The gearbox of a cart's drive wheel is kept from turning by an arm. The arm's end holds a rubber bush on an M20 bolt. This part anchors the bolt's threaded end to the frame.

Requirements:
- Two frame plates, 250 deep from the deck's underside, face each other 300 apart. The bolt runs parallel to them, midway between, 160 below the deck's underside.
- The bush's steel core, 60 long, 30 across and of S235, bears flat against this part. The bolt's end reaches 24 past that face.
- A girder stands 35 beyond the same face, so no spanner gets in behind.
- Load: the gearbox's limit of 4,300 N m on an arm of 370, square to the frame plates and in both directions. A second support steadies the bolt's head end, but has play.
- Painted steel frame, indoors. 80 a year.

The load is 4,300 / 0.37 = 11.6 kN, reversing. Because the head-end support has play, I let this lug take all of it.

With a girder 35 behind the face there is no room for a nut and spanner, so the lug is the nut. It is 25 mm thick and tapped M20, which uses the 24 mm of bolt that arrives and leaves 10 mm to the girder. The force acts 30 off the face, so it also tips the bolt with 11,600 x 0.03 = 350 N m. A loose M20 would bend to and fro at about 650 MPa and soon break, so the bolt must clamp the core to the lug, on a face free of paint. It takes 65 kN to keep the core from gaping and 11.6 / 0.15 = 77 kN to keep it from sliding. Tightening to 320 N m gives 80 to 107 kN, which the thread takes at about 80 MPa in shear, where S355 bears 200.

The bush's core does not stand this. Its ring of 393 mm² carries up to 272 MPa from the bolt and 165 from the tipping, 437 in all, and S235 yields at 235. Before the lug is put to use, the bush must be ordered with a core that yields at 450 MPa or more.

The force runs along the plate toward the frame plates. A plain rectangle 300 long therefore carries it to a weld at each end. The bush's middle lies 42 from the plate's, which bends the plate with only about 12 MPa, so it needs no gusset. It is 210 deep, which leaves 50 below the bolt's axis. It is plasma-cut from S355, and the hole is drilled 17.5 and tapped, as a plasma-cut one would be tapered and too hard for the tap.

CAD program (OpenSCAD, mm):

```openscad
// Anchor lug.

$fn = 96;

DECK_TOP = 740;
DECK_T = 10;
UNDER = DECK_TOP - DECK_T;
WEB_T = 20;
CROSS_Y = [-780, 1480, 1800];
WHEEL_R = 200;
ARM_L = 370;
ARM_PIN = 20;
ANCHOR_T = 25;
eps = 0.1;

ARM_LUG = [CROSS_Y[2] - CROSS_Y[1] - WEB_T, UNDER - WHEEL_R - ARM_L + 50];
LUG_HOLE = [[0, WHEEL_R + ARM_L - UNDER]];

module holes(spots, d, h) {
    for (p = spots)
        translate(p)
            cylinder(d = d, h = h + 2 * eps, center = true);
}

module lug() {
    difference() {
        translate([-ARM_LUG[0] / 2, -ARM_LUG[1], -ANCHOR_T / 2])
            cube([ARM_LUG[0], ARM_LUG[1], ANCHOR_T]);
        holes(LUG_HOLE, ARM_PIN, ANCHOR_T);
    }
}

lug();
```
